- Carries the video antenna at the tail of a racing drone, and takes the pull when the battery is unplugged.
- Datum: craft centre, at the underside of the 3 mm top plate; tail toward +y.
- The plate has a notch 15 wide from y = 28 backward, inner corners R2, and a 3.4 hole at (0, 22.5). A cover leaves about 7 of height above the plate at the hole, and 3.4, over a width of 10.8, from y = 25 to the notch.
- Posts 8 across at (±13.6, 32.8) run down from the plate.
- Antenna: 12 across, 18 long, end chamfer 1.5, with a 3 mm cable stem. It should stand behind the metal plate, and be changed without tools.
- Two battery wires, 4 across and 7.2 apart, pass 10 below the datum near (−3, 39), turned 15° and rising 15°.
- Crashes, wet grass.
- 400 a year.

One PA12 print does both jobs. A fin 14.4 wide fits the notch, and two collars, 6 high with 8.4 bores, sit round the posts under the plate.

Two jaws grip the plate, drawn together by an M3 screw. Its lock nut sits in a hexagonal pocket of 5.6 across flats, snug because no spanner reaches it. Behind the screw the jaws are relieved, so they can spring and clear the notch's round corners.

The antenna pushes into a 12.4 socket tilted 35° upward, with a window through the fin. A finger 14 long and 1.8 thick snaps over its chamfered end. Bending by 0.8 strains it 1.5 × 1.8 × 0.8 / 14² = 1.1 %, which PA12 stands. It is drawn 0.3 into the chamfer; the antenna lifts 0.2 to the top of its socket, which leaves 0.1 of preload.

Below, a keel 3.2 thick fills the space between the battery wires. An eye through it takes a 2.5 mm cable tie.

CAD program (CadQuery, mm):

```python
"""Antenna mount. A fin whose jaws clamp the top plate, with two collars round the rear standoffs beneath it.

z = 0 is the underside of the collars, 6 below the underside of the top plate; x and y start at the craft's centre.
"""

from math import cos, radians, sin
import cadquery as cq

PLATE_T = 3
BOLT_R = 35.5
M3_HOLE = 3.4
STANDOFF_D = 8
SLEEVE_D, PLAY = 12, 0.4  # the play of the printed fits
FIN = [(28.5, 0), (28.5, 17.5), (52, 29.5), (64, 10), (57, 0)]
FIN_W, FIN_RIDGE, COLLAR_H, WINDOW = 14.4, 5, 6, 14
JAW_W, JAW_T, JAW_Y, FIN_SCREW_Y, NUT_POCKET = 10, 3, 18, 22.5, 3  # two jaws and an M3 screw clamp the fin to the top plate, under the cover
POCKET_FLATS = 5.6  # snug on the ISO 10511 M3 lock nut, which only the pocket keeps from turning
JAW_GRIP_Y, JAW_ROOT_Y = 25.5, 30  # behind the screw the jaws are relieved, so that they spring and clear the round corners of the plate's notch
FINGER_W, FINGER_L, FINGER_T, BARB, PRELOAD = 6, 14, 1.8, 0.8, 0.3  # the catch that presses on the antenna's chamfer
ANTENNA_D, ANTENNA_L, ANTENNA_CHAMFER, ANTENNA_TILT, ANTENNA_Y, ANTENNA_Z = 12, 18, 1.5, 35, 49, 13
LEAD_D = 4
PIN_PITCH = 7.2
KEEL_AT, KEEL_SKEW, KEEL_RISE, KEEL_L, LEAD_TIE_W = (-3, 39, -4), 15, 15, 8, 2.5  # the leads are tied to both flanks of a keel under the fin
BOLT_U, BOLT_V = BOLT_R * cos(radians(22.5)), BOLT_R * sin(radians(22.5))
POSTS = [(x, y) for y in (-BOLT_U, BOLT_U) for x in (-BOLT_V, BOLT_V)]  # centres of the standoffs, the front pair first
UP = (True, True, False)
ANTENNA = cq.Plane((0, ANTENNA_Y, ANTENNA_Z), (1, 0, 0), (0, cos(radians(ANTENNA_TILT)), sin(radians(ANTENNA_TILT))))
KEEL = cq.Location(KEEL_AT) * cq.Location((0, 0, 0), (0, 0, 1), KEEL_SKEW) * cq.Location((0, 0, 0), (1, 0, 0), KEEL_RISE)  # y runs along the leads, midway between them

side_on = cq.Plane(ANTENNA.origin, ANTENNA.zDir, (1, 0, 0))
floor, shoulder = -(ANTENNA_D + PLAY) / 2, ANTENNA_L / 2 - ANTENNA_CHAMFER
crest, root, end = -ANTENNA_D / 2 + BARB, shoulder - FINGER_L, shoulder + 3.5

mount = (
    cq.Workplane("YZ")
    .polyline(FIN)
    .close()
    .extrude(FIN_W / 2, both=True)
    .edges("|X")
    .filter(lambda e: e.Center().y > ANTENNA_Y and e.Center().z > 1)
    .fillet(4)
)
ridge = (cq.Vector(0, *FIN[2]) - cq.Vector(0, *FIN[1])).normalized()
across = cq.Vector(1, 0, 0).cross(ridge)
for hand in (-1, 1):
    slope = cq.Plane((hand * FIN_RIDGE / 2, *FIN[1]), ridge, cq.Vector(hand * 2, 0, 0) + across)
    mount = mount.cut(cq.Workplane(slope).rect(200, 200).extrude(50))
mount = (
    mount.edges(cq.selectors.ParallelDirSelector(ridge))
    .filter(lambda e: e.Center().z > FIN[1][1])
    .fillet(2)
)

collars = (
    cq.Workplane()
    .moveTo(0, BOLT_U)
    .slot2D(2 * BOLT_V + SLEEVE_D, SLEEVE_D)
    .pushPoints(POSTS[2:])
    .circle((STANDOFF_D + PLAY) / 2)
    .extrude(COLLAR_H)
)
lower_jaw = cq.Workplane(origin=(0, JAW_Y, 0)).box(FIN_W, BOLT_U - JAW_Y, COLLAR_H, centered=(True, False, False))
upper_jaw = cq.Workplane(origin=(0, JAW_Y, COLLAR_H + PLATE_T)).box(
    JAW_W, BOLT_U - JAW_Y, JAW_T, centered=(True, False, False)
)
mount = mount.union(collars).union(lower_jaw).union(upper_jaw)
mount = mount.edges("|X and <Y").sort(lambda e: e.Center().z)[1:3].chamfer(0.6)  # leads the plate in
mount = (
    mount.cut(
        cq.Workplane(origin=(0, JAW_GRIP_Y, COLLAR_H)).box(
            FIN_W, JAW_ROOT_Y - JAW_GRIP_Y, PLATE_T + PLAY, centered=(True, False, False)
        )
    )
    .cut(cq.Workplane(origin=(0, FIN_SCREW_Y, 0)).circle(M3_HOLE / 2).extrude(20))
    .cut(cq.Workplane(origin=(0, FIN_SCREW_Y, 0)).polygon(6, POCKET_FLATS / cos(radians(30))).extrude(NUT_POCKET))
)

# the keel and its eye for the lead tie
keel = cq.Workplane(cq.Plane(KEEL * cq.Location((0, 0, -LEAD_D / 2))))
mount = mount.union(keel.box(PIN_PITCH - LEAD_D, KEEL_L, 2 * LEAD_D, centered=UP)).cut(
    keel.workplane(offset=LEAD_D).box(PIN_PITCH, LEAD_TIE_W + PLAY, 1 + PLAY, centered=UP)
)

# socket and coax passage
socket = cq.Workplane(ANTENNA).workplane(offset=-ANTENNA_L / 2)
mount = mount.cut(socket.circle((ANTENNA_D + PLAY) / 2).extrude(30))
passage = cq.Workplane(ANTENNA).workplane(offset=-ANTENNA_L / 2).circle(2).extrude(25, both=True)
mount = mount.cut(passage)

window = (
    cq.Workplane(side_on)
    .rect(WINDOW, ANTENNA_D - 0.5)
    .extrude(FIN_W, both=True)
    .edges("|X")
    .fillet(4)
)
finger_room = (  # room for the finger to bend
    cq.Workplane(side_on)
    .moveTo(root, floor - FINGER_T - 1.5 * BARB)
    .rect(30, FINGER_T + 5, centered=False)
    .extrude(FINGER_W / 2 + 0.6, both=True)
)
finger = (
    cq.Workplane(side_on)
    .polyline(
        [
            (root, floor - FINGER_T),
            (end, floor - FINGER_T),
            (end, floor),
            (end - 2, crest),
            (shoulder + BARB - PRELOAD, crest),
            (shoulder - PLAY / 2 - PRELOAD, floor),
            (root, floor),
        ]
    )
    .close()
    .extrude(FINGER_W / 2, both=True)
)

result = mount.cut(window).cut(finger_room).union(finger)
```
